- Drives a disc brush from a gear motor's shaft, and holds the brush so that it pulls off downward by hand.
- Datum: the shaft's shoulder, 20 mm across; depths are measured down from it.
- Shaft: 14 mm, ending at 23.5 mm, with an M5 thread in its end for a screw and a 20 mm washer. Its 5 x 5 key (DIN 6885) runs from 4.5 to 20.5 mm and stands 2 mm proud.
- Brush: its back lies at 14 mm, with a hexagon socket 30.4 mm across flats and a steel ring of 56 mm outside and 36 mm inside. It weighs 0.42 kg.
- Four screw heads, 10.5 mm across on a 66 mm circle, reach down to 1.3 mm and don't turn.
- Torque: 6.5 Nm, 13 Nm at a jam.
- Water and neutral detergent.
- 2,000 a year.

Torque goes in by the key and out by a hexagon, and magnets carry only the brush's weight, so a pull frees it. I turn the hub from 6061 bar, which won't rust in the wet, then mill the hexagon and broach the keyway.

At a jam, 13 Nm at 8 mm radius presses on 2 x 16 mm of key: 51 MPa, easy for this alloy. The hexagon is 30 mm across flats and 10 mm high, with 0.4 mm of play in its socket.

A 56 mm flange, 8 mm thick, rests on the brush's steel ring. Three pockets in it, on a 22 mm radius, take 8 x 3 mm magnets. The flange starts 6 mm below the shoulder, 4.7 mm under the fixed screw heads, which it would otherwise strike. Above it only a 28 mm neck goes on up to the shoulder. The hub is 24 mm long, 0.5 mm more than the shaft, so the washer clamps it.

The model, in FreeCAD:

```python
"""Brush hub. The origin is the middle of the hexagon's lower end; z points up, and the shaft's shoulder lies at z = 24."""

from math import cos, radians, sin

import FreeCAD as App
import Part
from FreeCAD import Vector

SHAFT_D, KEY, KEYWAY_TO = 14, (5, 5, 16), 9.3  # DIN 6885
HUB_HEX, HUB_HEX_H, HUB_D, HUB_FLANGE, HUB_NECK, HUB_H = 30, 10, 56, 8, 28, 24
MAGNET = (8, 3)
MAGNET_R = 22


def polar(radius, angle):
    return radius * cos(radians(angle)), radius * sin(radians(angle))


MAGNET_PLACES = [polar(MAGNET_R, 30 + 120 * k) for k in range(3)]

corners = [Vector(*polar(HUB_HEX / 2 / cos(radians(30)), 60 * k), 0) for k in range(6)]
hexagon = Part.Face(Part.makePolygon(corners + corners[:1]))
part = hexagon.extrude(Vector(0, 0, HUB_HEX_H))

flange = Part.makeCylinder(HUB_D / 2, HUB_FLANGE, Vector(0, 0, HUB_HEX_H))
neck = Part.makeCylinder(HUB_NECK / 2, HUB_H - HUB_HEX_H, Vector(0, 0, HUB_HEX_H))
part = part.multiFuse([flange, neck]).removeSplitter()

bore = Part.makeCylinder(SHAFT_D / 2, HUB_H)
keyway = Part.makeBox(KEYWAY_TO, KEY[0], HUB_H, Vector(0, -KEY[0] / 2, 0))
part = part.cut(bore.fuse(keyway))

for x, y in MAGNET_PLACES:
    part = part.cut(Part.makeCylinder((MAGNET[0] + 0.1) / 2, MAGNET[1], Vector(x, y, HUB_HEX_H)))

result = part.removeSplitter()
Part.show(result)
```
